- The sliding barrel of a lathe's tailstock; it holds a centre or a drill.
- Datum: its front face, the mouth.
- Slides in a honed 42 mm bore, 240 mm long. Fully in, it stands 9 mm out; it needs at least 80 mm of stroke.
- Takes Morse 3 tools: 23.825 mm at the mouth, shank 81 mm deep.
- A bronze nut, 26 mm across and 30 long, sits in its rear end and runs on a 16 mm screw. Fully in, the screw's end is 77 mm from the mouth and must push the tool out.
- A fixed 5.5 mm dog in the bore's bottom, 9 mm behind its front edge, keeps it from turning.
- A clamp presses on its underside, 30° round from the lowest line towards the operator, 36 mm behind the bore's front edge.
- The user reads the stroke on its top.
- Loads: 3,000 N end thrust; 1,500 N sideways on a centre 45 mm out.
- 300 a year.

The socket sees hardened tools and the outside slides under load, so the quill is 42CrMo4, turned, milled, ground and engraved.

It is 215 mm long and 41.98 mm across, 0.02 under its bore. The pressed nut swells the tail, so the last 40 mm are ground to 41.94. The nut stands against a shoulder, where 3,000 N make only 12 MPa.

A slot 5.6 mm wide and 3 deep runs on the dog. It gives 100 mm of stroke and leaves over 6 mm of wall to the Morse socket. The socket is 84 mm deep, so the screw's end meets an 81 mm shank 4 mm before the quill is home.

Fully out, 109 mm stand free. The side load then gives 1,500 × 154 / 6,700 = 34 MPa at the bore's edge. Only 106 mm stay inside, 66 of them at full fit: the price of the stroke.

A flat on top carries a mark every 5 mm.

The model, in build123d:

```python
"""Quill. It stands on its mouth, at z = 0, with its underside towards +x.

QUILL_X (the mouth, where the travel is 0) and QUILL_KEY_X (the dog) count along the tailstock."""

import math
from build123d import *

PLANES = {"X": Plane.YZ, "Y": Plane.XZ, "Z": Plane.XY}
ORIGIN = (0, 0)


def grid(us, vs):
    return [(u, v) for u in us for v in vs]


RUN = 0.04
TICK_D = 1
QUILL_X = -117
QUILL_D = 42
QUILL_LONG = 215
QUILL_TRAVEL = (-54, 46)
QUILL_KEY_X = -53
QUILL_NUT_LONG = 30
MT3_D, MT3_TAPER, MT3_DEEP = 23.825, 0.0502, 84  # Morse 3
QUILL_TAIL_D, QUILL_TAIL = QUILL_D - 1.5 * RUN, QUILL_NUT_LONG + 10  # ground under size where the pressed nut swells it
QUILL_TICKS = range(10, 111, 5)
TICK_DEEP = 0.2
DOG_D = 5.5


def rect(u0, u1, v0, v1, r=0):
    return [(u0, v0, r), (u1, v0, r), (u1, v1, r), (u0, v1, r)]


def centred(w, h, r=0, at=ORIGIN):
    return rect(at[0] - w / 2, at[0] + w / 2, at[1] - h / 2, at[1] + h / 2, r)


def disc(d, at=ORIGIN):
    return Face(Wire.make_circle(d / 2, Plane((*at, 0))))


def bordered(*edges):
    """A face inside lines (two points each) and arcs (three)."""
    return Face(Wire([Edge.make_line(*e) if len(e) == 2 else Edge.make_three_point_arc(*e) for e in edges if math.dist(e[0], e[-1]) > 1e-6]))


def face_of(outline):
    if isinstance(outline, Face):
        return outline
    corners = []
    for before, point, after in zip(outline[-1:] + outline[:-1], outline, outline[1:] + outline[:1]):
        here, r = Vector(*point[:2]), sum(point[2:])
        a, b = (Vector(*before[:2]) - here).normalized(), (Vector(*after[:2]) - here).normalized()
        half = math.radians(a.get_angle(b)) / 2
        arc = [a * (r / math.tan(half)), (a + b).normalized() * (r / math.sin(half) - r), b * (r / math.tan(half))] if r else [Vector()]
        corners.append([tuple(here + v)[:2] for v in arc])
    return bordered(*[edge for this, then in zip(corners, corners[1:] + corners[:1]) for edge in (this, (this[-1], then[0]))])


def prism(axis, outline, a, b, mode=Mode.ADD, at=(ORIGIN,)):
    """Extrudes an outline, or copies of it, from a to b along an axis."""
    plane, sense = PLANES[axis], -1 if axis == "Y" else 1
    with BuildSketch(plane.offset(sense * a)) as sketch:
        with Locations(*at):
            add(face_of(outline))
    extrude(sketch.sketch, amount=abs(b - a), dir=plane.z_dir * math.copysign(1, sense * (b - a)), mode=mode)


def cut(axis, outline, a, b, at=(ORIGIN,)):
    prism(axis, outline, a, b, Mode.SUBTRACT, at)


def holes(axis, d, points, a, b):
    cut(axis, disc(d), a, b, points)


def turned(*profile, mode=Mode.ADD):
    """Revolves a closed profile of (diameter, z) about z."""
    with BuildSketch(Plane.XZ) as sketch:
        add(face_of([(d / 2, *rest) for d, *rest in profile]))
    revolve(sketch.sketch, Axis.Z, mode=mode)


def stepped(start, *steps, bore=0, edge=0.5):
    """A turned piece of steps (diameter, up to z), chamfered at both ends."""
    starts = [start] + [z for _, z in steps]
    points = [point for (d, z), z0 in zip(steps, starts) for point in ((d, z0), (d, z))]
    (d0, _), (d1, end) = steps[0], steps[-1]
    if edge:
        points = [(d0 - 2 * edge, start), (d0, start + edge), *points[1:-1], (d1, end - edge), (d1 - 2 * edge, end)]
    turned((bore, start), *points, (bore, end))


r, key = (QUILL_D - RUN / 2) / 2, QUILL_KEY_X - QUILL_X
with BuildPart() as piece:
    stepped(0, (2 * r, QUILL_LONG - QUILL_TAIL), (QUILL_TAIL_D, QUILL_LONG), bore=19, edge=1)
    turned((0, 0), (MT3_D, 0), (MT3_D - MT3_TAPER * MT3_DEEP, MT3_DEEP), (0, MT3_DEEP), mode=Mode.SUBTRACT)
    holes("Z", 26, [ORIGIN], QUILL_LONG - QUILL_NUT_LONG, QUILL_LONG)
    cut("X", centred(DOG_D + 0.1, QUILL_TRAVEL[1] - QUILL_TRAVEL[0] + DOG_D, DOG_D / 2 + 0.05, (0, key - sum(QUILL_TRAVEL) / 2)), r - 3, QUILL_D)
    cut("X", rect(-6, 6, 0, QUILL_TICKS[-1] + 4), -QUILL_D, TICK_DEEP - r)
    cut("X", centred(12, TICK_D), -QUILL_D, 2 * TICK_DEEP - r, grid([0], QUILL_TICKS))

result = piece.part
```
